In a robot's wrist, this housing holds one joint's drive and hangs from the joint before it, whose axis is square to its own. Heights are from the output seam. The drive is 78 mm across up to a shoulder at 37 mm, then at most 64 mm up to its circuit board at 97 mm. It enters from the output end with eight M3 × 35 screws on 71 mm, which reach 7.5 mm past the shoulder, and a 3 mm dowel. An 80 mm lip seal, 4 mm wide, starts at 1.2 mm. The previous joint's 76.9 mm spigot, with eight radial M3 and a 3 mm clocking pin, enters 8.5 mm deep from the side. Its axis is at 58 mm, and its rim stands 58.5 mm from the drive's axis. A 79 mm lid closes the far end with four M3 screws on 62 mm. To set the joint's zero, a 3 mm blade is laid across the output seam, in a notch on the side away from the spigot and another in the part that turns there. Peak torque is 57 N·m, protection IP54, and 1600 are made a year.

The drive pushes against a ledge and the board needs room behind it, so the inside is widest in the middle: 80 mm, between a 65 mm ledge and a 70 mm lid opening. A solid steel core could not be drawn from such a room, but a sand core can be shaken out. I cast the T-shape in A356 in a gravity die, with walls of 3.5 mm, and machine what fits or seals.

Seal seat, 78 mm gear bore and ledge are bored in one chucking, so they share an axis. The ledge is 8 mm thick and takes the full 7.5 mm of M3 thread. At peak each screw has 57 / (8 × 0.0355) = 201 N to hold.

The side branch ends in an 84 mm rim with a 77 mm bore, a notch for the pin and countersunk holes in a rebate, where a rubber band can cover the heads. The lid's face leans 8°. Its O-ring is squeezed from the side, so the lid's screws carry no sealing force.

CAD program (CadQuery, mm):

```python
"""Wrist housing."""

import math
import cadquery as cq

WRIST_STEP = 116.5  # from the axis of the previous housing's branch to this drive's axis
SEAM = 0.6  # between a housing and what turns against it
PIN_PLAY = 0.03
PIN_CLEAR = 0.1
CLOCK_PIN = (3, 6)
LEAD_IN = 0.5
STOCK = 1.5  # left on castings for machining
PRINT = 25  # a core stands so far out of its casting
CLEAR = {2: 2.4, 2.5: 2.9, 3: 3.4, 4: 4.5, 5: 5.5, 6: 6.6, 8: 9}
SUNK_HEAD = 2.24  # ISO 10642, times the thread

NOTCH_DEPTH = 5
NOTCH_W = CLOCK_PIN[0] + PIN_PLAY
ZERO_NOTCH_L, ZERO_NOTCH_DEPTH = 5, 1.5
CAP_TILT = 8
CAP_LIP = 6
CAP_SCREW, CAP_SCREWS = (3, 8), 4
CAP_LUG_D = 7
ORING_ROOM = 1.15
SEAL_START = 1.2
CAP_GROOVE = 2.9
GEAR_STEP = 2
STACK_DOWEL = (3, 16)
DOWEL_OUT = 3
LEDGE_PIN_DEPTH = DOWEL_OUT + 1  # blind, so that no oil creeps along the dowel to the brake

# A spigot in a rim, held by radial countersunk screws under a rubber band
seat_outside, seat_bore, seat_depth = 84, 77, 8.5
seat_band = 8
seat_screw, seat_count = (3, 8), 8
seat_rebate = seat_outside - 2
seat_stop = seat_bore - 5

# z runs from the output seam toward the cap, x toward the branch
d = 87  # barrel
wall = 3.5
front = 58  # seam to the branch's axis
ball = 94  # seam to the centre of the barrel's round end
crown = 18  # from there to the cap's face
blend = 6.995  # nominally 7, which would just touch the floor of the band's rebate
face_d = 70  # the white disc in the cap
lug_angle = 0
gear_d = 78
seal = (70, 4)  # bore, width
gear_end = 31
gear_pcd, gear_screw, gear_count = 71, (3, 35), 8
plate_t = 3.5
flange_t = 4.5
ledge_d, ledge_t = 65, 8
reach = WRIST_STEP - front

cap_d = math.floor(2 * math.sqrt(d ** 2 / 4 - crown ** 2))
cap_pilot = cap_d - 7
cap_recess = cap_pilot + 2 * ORING_ROOM
cap_groove = cap_recess - 6
cap_opening = cap_d - 9  # as cast; the groove's cutter runs out into it all round
cap_pcd = face_d - 8
seal_d = gear_d + 2
seal_end = SEAL_START + seal[1]
ledge_z = gear_end - GEAR_STEP + plate_t + flange_t
ledge_end = ledge_z + ledge_t

cap_at = (cq.Location((0, 0, ball)) * cq.Location((0, 0, 0), (0, 1, 0), -CAP_TILT)
          * cq.Location((0, 0, crown)))
end_at = cq.Location((reach, 0, front), (0, 1, 0), 90)
cap_plane = cq.Plane(cap_at)
end_plane = cq.Plane(end_at)


def turn(*points):
    """A solid turned about z. Points are (diameter, z)."""
    return (
        cq.Workplane("XZ")
        .polyline([(-p[0] / 2, p[1]) for p in points])
        .close()
        .revolve(360, (0, 0, 0), (0, 1, 0))
    )


def domed(r, bottom):
    """A barrel with a round end."""
    k = r * math.sqrt(0.5)
    return (
        cq.Workplane("XZ")
        .moveTo(0, bottom)
        .lineTo(-r, bottom)
        .lineTo(-r, ball)
        .threePointArc((-k, ball + k), (0, ball + r))
        .close()
        .revolve(360, (0, 0, 0), (0, 1, 0))
    )


def above_cap(offset):
    """All that lies beyond a plane parallel to the cap's face."""
    return cq.Workplane(cap_plane).workplane(offset=offset).rect(2 * d, 2 * d).extrude(d)


# The outside of a housing as cast.
branch = (
    cq.Workplane(cq.Plane((0, 0, front), (0, 0, -1), (1, 0, 0)))
    .circle(seat_outside / 2)
    .extrude(reach + STOCK)
)
skin = (
    domed(d / 2, SEAM - STOCK)
    .union(branch)
    .edges("%BSPLINE")
    .fillet(blend)
    .cut(above_cap(STOCK))
)

# The room in the branch. The barrel's wall runs on through it as far as the ledge.
wide = seat_outside - 2 * wall
straight = turn((0, -reach), (wide, -reach), (wide, -seat_depth - 8), (seat_stop, -seat_depth - 3),
                (seat_stop, PRINT), (0, PRINT))
barrel = (
    turn((0, -PRINT), (d - 1, -PRINT), (d - 1, ledge_end), (0, ledge_end))
    .faces(">Z")
    .edges()
    .fillet(3)
)
branch_room = cq.Workplane(obj=straight.val().moved(end_at)).cut(barrel)

# The inside of a housing as cast.
lugs = (
    cq.Workplane(cap_plane)
    .workplane(offset=-CAP_LIP)
    .polarArray(cap_pcd / 2 + CAP_LUG_D, lug_angle, 360, CAP_SCREWS)
    .slot2D(3 * CAP_LUG_D, CAP_LUG_D)
    .extrude(CAP_LIP + PRINT)
)
opening = (
    cq.Workplane(cap_plane)
    .workplane(offset=-CAP_LIP)
    .circle(cap_opening / 2)
    .extrude(CAP_LIP + PRINT)
    .cut(lugs)
)
room = (
    domed(d / 2 - wall, ledge_end)
    .faces("<Z")
    .edges()
    .fillet(1.5)
    .cut(above_cap(-CAP_LIP))
    .union(branch_room)
    .union(opening)
)

housing = skin.cut(room)

# seal seat, gear seat and ledge, bored in one chucking
housing = housing.cut(
    turn((0, -PRINT), (d + 4, -PRINT), (d + 4, SEAM),
         (seal_d + 2 * LEAD_IN, SEAM), (seal_d, SEAM + LEAD_IN), (seal_d, seal_end),
         (gear_d + 2 * 0.3, seal_end), (gear_d, seal_end + 0.3), (gear_d, ledge_z),
         (ledge_d + 2 * LEAD_IN, ledge_z), (ledge_d, ledge_z + LEAD_IN), (ledge_d, ledge_end + 1),
         (0, ledge_end + 1))
)
ledge = cq.Workplane("XY", origin=(0, 0, ledge_z))
housing = housing.cut(
    ledge.polarArray(gear_pcd / 2, 180 / gear_count, 360, gear_count)
    .circle(gear_screw[0] / 2)
    .extrude(ledge_t + 1)
)
housing = housing.cut(
    cq.Workplane("XY", origin=(-gear_pcd / 2, 0, ledge_z))
    .circle((STACK_DOWEL[0] + PIN_CLEAR) / 2)
    .extrude(LEDGE_PIN_DEPTH)
)
housing = housing.cut(
    cq.Workplane(cq.Plane((-d / 2, 0, SEAM), (0, 0, 1), (-1, 0, 0)))
    .slot2D(2 * ZERO_NOTCH_L, NOTCH_W)
    .extrude(ZERO_NOTCH_DEPTH, both=True)
)

# the cap's face, and the rebate in which its O-ring is squeezed from the side; across the lugs it is a groove
cap_seat_cut = turn((0, -ORING_ROOM), (cap_groove, -ORING_ROOM), (cap_groove, -CAP_GROOVE),
                    (cap_recess, -CAP_GROOVE), (cap_recess, -LEAD_IN), (cap_recess + 2 * LEAD_IN, 0),
                    (cap_d + 4, 0), (cap_d + 4, 2 * STOCK), (0, 2 * STOCK))
housing = housing.cut(cq.Workplane(obj=cap_seat_cut.val().moved(cap_at)))
housing = housing.cut(
    cq.Workplane(cap_plane)
    .polarArray(cap_pcd / 2, lug_angle, 360, CAP_SCREWS)
    .circle(CAP_SCREW[0] / 2)
    .extrude(-(CAP_LIP + 0.5))
)

# What is machined off a rim: its face, the bore with its lead-in, and the band's rebate.
rim = seat_outside + 12
seat_cut = turn((0, -seat_depth), (seat_bore, -seat_depth), (seat_bore, -LEAD_IN),
                (seat_bore + 2 * LEAD_IN, 0), (seat_rebate, 0), (seat_rebate, -seat_band),
                (rim, -seat_band), (rim, 2 * STOCK), (0, 2 * STOCK))
housing = housing.cut(cq.Workplane(obj=seat_cut.val().moved(end_at)))

# countersunk screws round the rim
m = seat_screw[0]
above = 0.1
screw_depth = (seat_rebate - seat_bore) / 2 + 1
screw = (
    turn((0, -screw_depth), (CLEAR[m], -screw_depth), (CLEAR[m], -(SUNK_HEAD * m - CLEAR[m]) / 2),
         (SUNK_HEAD * m + 2 * above, above), (0, above))
    .rotate((0, 0, 0), (0, 1, 0), 90)
    .val()
)
housing = housing.cut(
    cq.Workplane(end_plane)
    .workplane(offset=SUNK_HEAD * m / 2 + 0.8 - seat_band)
    .polarArray(seat_rebate / 2, 180 / seat_count, 360, seat_count)
    .eachpoint(lambda loc: screw.moved(loc), True)
)

# A pin in the spigot enters a notch in the rim.
housing = housing.cut(
    cq.Workplane(end_plane)
    .center(seat_rebate / 2, 0)
    .rect(seat_rebate - seat_bore + 2, NOTCH_W)
    .extrude(-NOTCH_DEPTH)
)

result = housing
```
